A small motor with a pump on its nose lies in an open cradle in a toy. Something has to hold it down.

The datum is the motor's upper flat, on the line of its axis, 6.1 mm ahead of the case's rear end. The case is 18.6 mm long and 15.5 mm wide. On either side stands a boss of the frame, 4.6 mm across with a 1.75 mm pilot hole, 10.6 mm from the axis. The boss faces lie 1.4 mm above the flat. A foam pad, 10 mm across the motor, 7 mm along it and 2 mm thick when free, goes on the flat to take up tolerances and quieten the motor.

Motor and pump weigh about 15 g: 11 g for the motor and 4 g for the pump, whose centre of mass lies about 6 mm ahead of the motor's face. In a fall of 0.85 m they bring 0.125 J. Stopped over an assumed 4 mm, that is a force of about 30 N away from the cradle. It acts at their common centre of mass, (11 × 9.3 + 4 × 24.6) / 15 = 13.4 mm ahead of the motor's rear end. The toy is for indoor use, with occasional drips. We build 100,000 a year.

Holding 15 g is easy; the fall sets the section. The piece is a bridge with round ends, 28.2 × 7 mm and 1.6 mm thick, with a 2.4 mm hole over each boss for a tapping screw. Its flat underside squeezes the pad from 2 to 1.4 mm, so the motor is pressed into its cradle without rattling.

The 30 N acts ahead of the clamp, so the nose lifts and the motor levers on its rear end. The clamp then takes 30 × 13.4 / 6.1 = 66 N, or 42 N if the pad bears only at its front edge, 9.6 mm ahead of that end.

With 66 N spread over the 10 mm pad, the bending moment in the middle is 33 × (10.6 − 2.5) = 267 N mm. A plain strip would see 89 MPa, about twice the yield of ABS. Two ribs along the edges, 1 mm wide and 1.4 mm high, would bring that down only to about 64 MPa, and even 42 N would give 41 MPa, about the yield. So the ribs are 4 mm high, which brings the stress at 66 N down to about 20 MPa. They are 1 mm wide at the root and narrow by half a degree a side, to leave the mould. They end 2 mm short of the screws' centres, where the moment is small.

With these ribs ABS suits the load, and the shape needs only a two-part mould, parted at the flat side. The 4 mm stopping distance is an assumption, so a drop test must confirm it.

The model, in CadQuery:

```python
"""Motor clamp. The origin is the middle of its underside, on the boss faces, 1.4 mm above the motor's flat; X runs along the motor and Z away from it."""

import cadquery as cq

CLEAR_D = 2.4
STRAP_T = 1.6
CLAMP_SCREW = 10.6
CLAMP_W = 7


strap = (
    cq.Workplane("XY")
    .slot2D(2 * CLAMP_SCREW + CLAMP_W, CLAMP_W, 90)
    .pushPoints([(0, -CLAMP_SCREW), (0, CLAMP_SCREW)])
    .circle(CLEAR_D / 2)
    .extrude(STRAP_T)
)
ribs = (  # ribs that carry the motor's pull in a fall
    cq.Workplane("XY", origin=(0, 0, STRAP_T))
    .rarray(CLAMP_W - 1, 1, 2, 1)
    .rect(1, 2 * (CLAMP_SCREW - 2))
    .extrude(4, taper=0.5)
)

result = strap.union(ribs)
```
